Two pneumatic cylinders lift a boom, and each needs a rod that pushes with 8.6 kN, or 11 kN at the tank's full pressure. With the cylinder fully out, the rod's free end stands 430 mm from the gland's mouth. Gland, cap and buffer take up the next 47 mm, and the piston's seat another 5. The cylinder's end pivots are then 1.1 m apart. The gland is bored 32.1 mm and has a rubber lip seal for a 32 mm rod; the stroke is 300 mm. The piston is held by an M12 x 35 screw, of which about 20 mm enters the rod. The eye at the free end has an M20 x 1.5 shank that enters by 30 mm. A bellows keeps most dust off. Yearly need: 200.

The neighbours settle the diameter, 32 mm, and the length, 430 + 47 + 5 = 482 mm. What remains is the surface, the ends and a check for buckling.

I start from ground C45 bar, so the rod needs only sawing, turning at the ends, tapping and hard chrome. The chrome gives the lip seal a hard, smooth track that does not rust.

Both ends have internal threads, so the full diameter runs almost from end to end and the bare gland slides on from either side. Its lip seal does not: free, the lip measures about 30.8 mm, and a sharp outer edge on the 32 mm rod would cut it. So the eye's end has a lead-in 3 mm long at 20° to the axis, down to 29.8 mm, with its edges rounded, and smoothed before chroming. The piston's end has only a 0.5 mm chamfer, which starts at 31 mm, still wider than the lip; the gland with its seal therefore goes on from the eye's end only. M12 is 25 mm deep for the piston's screw, M20 x 1.5 is 34 mm deep for the eye. Around the larger thread 6 mm of wall remain, but only 4.2 mm at its countersunk mouth, inside the lead-in; there 11 kN over 330 mm² is 33 MPa, which C45 bears easily.

A 32 mm steel bar 1.1 m long buckles at about 87 kN, eight times the highest push.

CAD program (CadQuery, mm):

```python
"""Piston rod."""

import cadquery as cq

EDGE = 0.5  # lead-in chamfer
PITCH = {3: 0.5, 4: 0.7, 5: 0.8, 6: 1, 8: 1.25, 10: 1.5, 12: 1.75, 16: 2}
FINE = 1.5  # pitch of the fine threads from M16 to M35
ROD_D = 20
PISTON_ROD_D = 32
PISTON_ROD_L = 482
LEAD_L, LEAD_D = 3, 29.8  # lead-in at the eye's end, which opens the gland's lip seal from 30.8


def section(*corners):
    """The half section (r, z) of a round piece, ready to revolve about z."""
    return cq.Workplane("XZ").polyline(corners).close()


def blind_sizes(d, depth, pitch):
    """The tap drill of a thread, and how deep it runs at its full diameter."""
    return round(d - pitch, 1) if d < 15 else round(2 * (d - pitch)) / 2, depth + 3 * pitch


def blind_thread(d, depth, pitch=None):
    """The room of a countersunk, blind tapped hole that runs down from z = 0, with the drill's run-on and point."""
    (core, drilled), mouth = blind_sizes(d, depth, pitch or PITCH[d]), min(EDGE, round(d / 20, 1))
    return section(
        (0, 0),
        (d / 2 + mouth, 0),
        (d / 2, -mouth),
        (d / 2, -depth),
        (core / 2, -depth),
        (core / 2, -drilled),
        (0, -drilled - 0.3 * core),
    ).revolve(360, (0, 0, 0), (0, 1, 0))


r = PISTON_ROD_D / 2
shoulder = PISTON_ROD_L - LEAD_L
rod = (
    section((0, 0), (r, 0), (r, shoulder), (LEAD_D / 2, PISTON_ROD_L), (0, PISTON_ROD_L))
    .revolve(360, (0, 0, 0), (0, 1, 0))
    .edges(cq.selectors.BoxSelector((-r, -r, shoulder - 1), (r, r, shoulder + 1)))
    .fillet(2)
    .faces(">Z")
    .edges()
    .fillet(0.3)
    .faces("<Z")
    .edges()
    .chamfer(EDGE)
)
rod = rod.cut(blind_thread(12, 25).rotate((0, 0, 0), (1, 0, 0), 180))
rod = rod.cut(blind_thread(ROD_D, 34, FINE).translate((0, 0, PISTON_ROD_L)))

result = rod
```
